- Closes the small gearbox of a robot's side brush and carries its motor. Two per robot, 100,000 a year.
- Datum: output axis at the underside of the gear case; z up, mm.
- Case: PA6, which swells about 0.7% in room air. Rim at z 10.1, with a lip inside it that stands up to z 11 and reaches 0.97 out from the gears' rooms; ears for 2.6 mm screws at 0,−17.5; 33,15; 33,−15.
- Output gear at 0,0: room radius 12, top at z 5.1. Pressing a brush on pushes it up with about 20 N.
- Two loose gears, room radius 9.7, on 2 mm pins that stand in the case and end at z 12.8: at 4.76,13.07 with its top at z 8.1, and at 16.33,11.64 with its top at z 10.2.
- Motor on top: axis 17,0, 32 across, 44 g, boss 6.4, two M2 holes 17 apart along x. Its 6 mm shaft must reach down to z 8.1. The case's room round its pinion has radius 11.

The lid places the motor's pinion, while the case places the gear that it drives. If only one of them swelled, that mesh would shift, so the lid is PA6 like the case and both grow together.

The shaft length puts the motor's face at z 14.1. With a 2 mm roof, the inside lies at z 12.1. Two bosses reach down to 0.1 mm above the loose gears and keep them on their pins. Their holes have wide coned mouths, so the lid finds both pins when it is lowered blind.

A hollow column comes down to 0.2 mm above the output gear and takes the push of fitting a brush: 20 N on 22 mm² is 0.9 MPa.

The rim laps 0.9 mm over the case's lip to hold the grease in. Three ears, 1.8 mm thick, match those of the case. Everything draws straight up and down, so a plain two-part mould makes it.

The part in CadQuery (millimetres):

```python
"""Side lid."""

import cadquery as cq
from math import acos, atan2, cos, degrees, dist, radians, sin, tan

DRAFT = 1
TALL = 0.6
CLEAR = {2.2: 2.5, 2.6: 2.9, 3.5: 4}
FINE = 0.5
PINION_Z = 12
CLUSTER_Z = 35
BRUSH_Z = 44
FACE, LEVEL, PINION_L = 1.8, 2.1, 4.2  # face width of the fast wheels, the step from one stage to the next, and a cluster's pinion
BRUSH_FACE = 3
FINE_STAGE = FINE * (PINION_Z + CLUSTER_Z) / 2
CASE_WALL = 2
PIN_D = 2
EAR_T = 1.8
GEAR_PIN = 14
SIDE_PIN_FOOT = -1.2
CLUSTER_ROOM = 9.7
MOTOR_ROOM = 11
SIDE_SEAM = 10.1
SIDE_INSIDE = 12.1
SIDE_MOTOR = (17, 0)
SIDE_EARS = ((0, -17.5), (33, 15), (33, -15))
SIDE_SWELL = 0.09  # each stage is moulded this much short, and the PA6 case swells to size in room air


def polar(r, angle, about=(0, 0)):
    return about[0] + r * cos(radians(angle)), about[1] + r * sin(radians(angle))


def heading(a, b):
    return degrees(atan2(b[1] - a[1], b[0] - a[0]))


def bar(a, b, width, z0, z1):
    """A straight strip from a to b."""
    middle = ((a[0] + b[0]) / 2, (a[1] + b[1]) / 2, z0)
    return (
        cq.Workplane("XY", origin=middle)
        .transformed(rotate=(0, 0, heading(a, b)))
        .rect(dist(a, b), width)
        .extrude(z1 - z0)
    )


def pegs(d, z0, z1, places):
    """Cylinders of diameter d from z0 to z1."""
    return cq.Workplane("XY", origin=(0, 0, z0)).pushPoints(places).circle(d / 2).extrude(z1 - z0)


def spun(*profile, at=(0, 0)):
    """An (r, z) profile revolved about the upright through at."""
    return (
        cq.Workplane("XZ")
        .polyline(profile)
        .close()
        .revolve(360, (0, 0, 0), (0, 1, 0))
        .translate((*at, 0))
    )


def lean(height, draft=DRAFT):
    return abs(height) * tan(radians(draft))


def apex(a, ra, b, rb):
    """The point at ra from a and rb from b, on the left of a to b."""
    span = dist(a, b)
    return polar(ra, heading(a, b) + degrees(acos((ra * ra + span * span - rb * rb) / (2 * ra * span))), a)


SIDE_FIRST = polar(FINE * (PINION_Z + BRUSH_Z) / 2 - SIDE_SWELL, 70)
SIDE_SHAFTS = [(0, 0), SIDE_FIRST, apex(SIDE_FIRST, FINE_STAGE - SIDE_SWELL, SIDE_MOTOR, FINE_STAGE - SIDE_SWELL), SIDE_MOTOR]
SIDE_ROOMS = list(zip(SIDE_SHAFTS, (12, CLUSTER_ROOM, CLUSTER_ROOM, MOTOR_ROOM)))
SIDE_LEVELS = [CASE_WALL + 0.1 + z for z in (0, 0, LEVEL, PINION_L + FACE)]
SIDE_WEBS = list(zip(SIDE_EARS, ((0, 0), SIDE_MOTOR, SIDE_MOTOR)))
SIDE_MOTOR_SCREWS = [polar(8.5, a, SIDE_MOTOR) for a in (0, 180)]


def room_block(at, r, seam, top):
    block = spun((0, seam), (r + CASE_WALL, seam), (r + CASE_WALL - 0.1, top), (0, top), at=at)
    return block.faces(">Z").edges().fillet(0.8)


def lid_walls(rooms, ears, seam, inside, screw, web=4.4):
    blocks = [room_block(at, r, seam, inside + CASE_WALL) for at, r in rooms]
    lid = blocks[0]
    for block in blocks[1:]:
        lid = lid.union(block)
    for at, toward in ears:
        lid = lid.union(pegs(5.3, seam, seam + EAR_T, [at])).union(bar(at, toward, web, seam, seam + EAR_T))
    for at, r in rooms:
        lid = lid.cut(pegs(2 * r, seam - 1, inside, [at]))
    for at, r in rooms:
        lid = lid.cut(pegs(2 * r + 2.1, seam - 1, seam + 1, [at]))
    return lid.cut(pegs(CLEAR[screw], seam - 1, seam + EAR_T + 0.1, [at for at, _ in ears]))


def pin_caps(lid, pins, inside):
    """The lid's bosses over the gears, with coned holes that find the pins' other ends; pins: (place, the pin's top, the boss's free end)."""
    r = PIN_D / 2 + 0.025
    for at, top, end in pins:
        root = inside + 0.5
        lid = lid.union(spun((0, end), (2.1, end), (2.1 + lean(root - end), root), (0, root), at=at))
        lid = lid.cut(spun((0, end), (r + 0.5, end), (r + lean(top - end - 0.6, TALL), end + 0.6), (r, top + 0.1), (0, top + 0.1), at=at))
    return lid


part = lid_walls(SIDE_ROOMS, SIDE_WEBS, SIDE_SEAM, SIDE_INSIDE, 2.6)
part = pin_caps(part, [(SIDE_SHAFTS[k], SIDE_PIN_FOOT + GEAR_PIN, SIDE_LEVELS[k] + FACE + PINION_L + 0.1) for k in (1, 2)], SIDE_INSIDE)
part = part.union(spun((1.9, SIDE_INSIDE + 0.5), (3.6, SIDE_INSIDE + 0.5), (3.4, CASE_WALL + BRUSH_FACE + 0.3), (2.1, CASE_WALL + BRUSH_FACE + 0.3)))
part = part.cut(pegs(6.6, SIDE_INSIDE - 1, SIDE_INSIDE + 3, [SIDE_MOTOR]))
part = part.cut(pegs(2.3, SIDE_INSIDE - 1, SIDE_INSIDE + 3, SIDE_MOTOR_SCREWS))

result = part
```
